A small toy motor drives its gearbox through this first gear, which meshes with a face gear at right angles.
- Motor shaft: 2.0 mm over its knurl, ending 9.4 mm from the motor's face. The motor's nose fills the first 1.6 mm.
- Face gear: 32 teeth, module 0.5, axis 12.9 mm from the motor's face. Its teeth lie at 7.7 to 8.7 mm radius; tips are 1.65 mm and roots 2.85 mm from the motor's axis.
- A hub of 2.65 mm radius surrounds the face gear's axis.
- Ratio 4 to 1.
- 11,000 rpm; 1.45 mN m at stall.
- Must stay on the shaft without glue.
- 100,000 a year.

Four to one against 32 teeth means 8 teeth. So few would be badly undercut, so I shift the profile outward by half a module. At full height the shifted teeth would come to a point, so I also cut the addendum to 0.8 module. The tip radius becomes 2.65 mm, which leaves 0.2 mm to the face gear's roots.

Acetal suits the speed and the press fit, and at this size it is moulded. The bore is 1.95 mm, 0.05 mm under the knurl, with a lead-in at the motor's end. The wall under the tooth roots is 0.55 mm.

The mesh needs only about 1 mm of tooth, but I make the pinion 6.5 mm long for grip. It sits flush with the shaft's end, 3.5 mm from the face gear's axis, so it clears the hub by 0.85 mm. At its other end it stands 1.3 mm off the motor's nose.

The model, in CadQuery:

```python
"""Motor pinion."""

import math
import cadquery as cq

SLIP = 0.1  # the lead-in widens the bore's radius by so much at its mouth
LEAD_IN = 0.3
BOX_M = 0.5
SMALL_Z = 8
SHIFT = 0.5
SMALL_BACKLASH = 0.05
SMALL_ADDENDUM = 0.8
SMALL_DEDENDUM = 1.45
MOTOR_PINION_L, MOTOR_PINION_BORE = 6.5, 1.95  # pressed on flush with the shaft's end


def polar(radius, degrees):
    angle = math.radians(degrees)
    return radius * math.cos(angle), radius * math.sin(angle)


def gear_outline(module, teeth, shift=0, addendum=1, dedendum=1.25, backlash=0):
    """Involute teeth of 20 degrees, the first one on +x."""
    pressure = math.radians(20)
    pitch_r = module * teeth / 2
    base, tip, root = pitch_r * math.cos(pressure), pitch_r + module * (addendum + shift), pitch_r - module * (dedendum - shift)
    thickness = module * (math.pi / 2 + 2 * shift * math.tan(pressure)) - backlash
    start = max(base, root)
    halfway = (start + tip) / 2

    def half_angle(r):
        roll = math.acos(min(base / r, 1))
        return math.degrees(thickness / (2 * pitch_r) + math.tan(pressure) - pressure - math.tan(roll) + roll)

    outline = cq.Workplane("XY").moveTo(*polar(root, -half_angle(root)))
    for k in range(teeth):
        middle = 360 * k / teeth
        if root < start:
            outline = outline.lineTo(*polar(start, middle - half_angle(start)))
        outline = (
            outline
            .threePointArc(polar(halfway, middle - half_angle(halfway)), polar(tip, middle - half_angle(tip)))
            .threePointArc(polar(tip, middle), polar(tip, middle + half_angle(tip)))
            .threePointArc(polar(halfway, middle + half_angle(halfway)), polar(start, middle + half_angle(start)))
        )
        if root < start:
            outline = outline.lineTo(*polar(root, middle + half_angle(root)))
        outline = outline.threePointArc(
            polar(root, middle + 180 / teeth), polar(root, middle + 360 / teeth - half_angle(root))
        )
    return outline.close()


def small_pinion_outline():
    return gear_outline(BOX_M, SMALL_Z, SHIFT, SMALL_ADDENDUM, SMALL_DEDENDUM, SMALL_BACKLASH)


def motor_pinion_bore():
    """Its lead-in is at z = 0, toward the motor."""
    r = MOTOR_PINION_BORE / 2
    return (
        cq.Workplane("XZ")
        .polyline([(0, 0), (r + SLIP, 0), (r, LEAD_IN), (r, MOTOR_PINION_L), (0, MOTOR_PINION_L)])
        .close()
        .revolve(360, (0, 0, 0), (0, 1, 0))
    )


result = small_pinion_outline().extrude(MOTOR_PINION_L).cut(motor_pinion_bore())
```
